A spray tank of HDPE with 3 mm walls needs a threaded mouth that a 60 mm filling hose can enter. The tank offers a flat round seat, 100 mm across, with an 84 mm hole in its middle. The screw cap has a 100 x 4 mm thread in a skirt 21 mm deep, and under its top lies a 2 mm rubber ring, 78 to 100 mm across, that should be squeezed to 1.7 mm before the skirt touches the seat. The joint to the tank must stay tight against pesticide for years, with the cap done up by hand many times a day. One per machine makes 120 a year.

A thread this accurate is hard to get from the tank's own moulding, so the mouth is a separate ring. It is turned from HDPE, the tank's material, so that it can be spin-welded in place and no glue or gasket has to face the pesticide. At 120 a year turning needs no mould.

A spigot of 83.8 mm, 6.5 mm long, centres the ring in the 84 mm hole while it spins, and the shoulder above it lands on the flat seat.

The bore is 78 mm, which clears a 60 mm hose and leaves a face 8.5 mm wide inside the chamfer. If the seal lay on all of it, the cap couldn't be closed by hand: to squeeze 2,310 mm2 of ordinary 60 Shore rubber (about 4 MPa) by 15% takes at least 1.4 kN. With friction of 0.2 in the thread and 0.3 on the seal that is about 35 N m at the cap, where a hand gives some 10. So a rim 1.5 mm wide, at 88 mm across, stands 1 mm above the face and alone meets the seal. The welding tool presses on the face beside it, so that the rim isn't dented. The rubber beside so narrow a rim resists too, so ordinary rubber would take about 2.1 N per mm of rim, 590 N in all, and still some 15 N m at the cap. So the seal's designer is asked for soft rubber, 40 Shore (about 1.7 MPa), which brings that down to about 6 N m. Once welded, the neck stands 20 mm above its seat, rim included: with the seal at 1.7 mm, the 21 mm skirt then ends 0.7 mm short of the tank, so the seal closes first. But the spin weld melts away some 0.5 mm of height: with a ring turned to just 20 mm the gap would shrink to about 0.2 mm, with the weld's flash in it. So the ring is turned 20.5 mm high above its shoulder and welded down to a stop at 20 mm, and the flash outside is trimmed flush. The 2.5 mm chamfer starts the cap's thread.

CAD program (CadQuery, mm):

```python
"""Filler neck, as turned for welding. z runs up its axis, and the tank's seat lies at z = 6."""

import cadquery as cq

NECK_D = 100
NECK_H = 26
NECK_SEAT, NECK_MOUTH, NECK_BORE, NECK_SPIGOT = 6, 84, 78, 7  # once welded, the spigot reaches 7 below the seat
RIM_D, RIM_W, RIM_H = 88, 1.5, 1  # only this narrow rim squeezes the seal
NECK_SHOULDER, NECK_FACE = NECK_SEAT - 0.5, NECK_H - RIM_H  # the spin weld melts away 0.5 at the shoulder
NECK_OUTSIDE = [(NECK_MOUTH / 2 - 0.1, NECK_SEAT - NECK_SPIGOT), (NECK_MOUTH / 2 - 0.1, NECK_SHOULDER), (NECK_D / 2, NECK_SHOULDER), (NECK_D / 2, NECK_FACE - 2.5), (NECK_D / 2 - 2.5, NECK_FACE)]
NECK_RIM = [((RIM_D + RIM_W) / 2, NECK_FACE), ((RIM_D + RIM_W) / 2, NECK_H), ((RIM_D - RIM_W) / 2, NECK_H), ((RIM_D - RIM_W) / 2, NECK_FACE)]
NECK_INSIDE = [(NECK_BORE / 2, NECK_FACE), (NECK_BORE / 2, NECK_SEAT - NECK_SPIGOT)]
outline = NECK_OUTSIDE + NECK_RIM + NECK_INSIDE

result = cq.Workplane("XZ").polyline(outline).close().revolve(360, (0, 0), (0, 1))
```
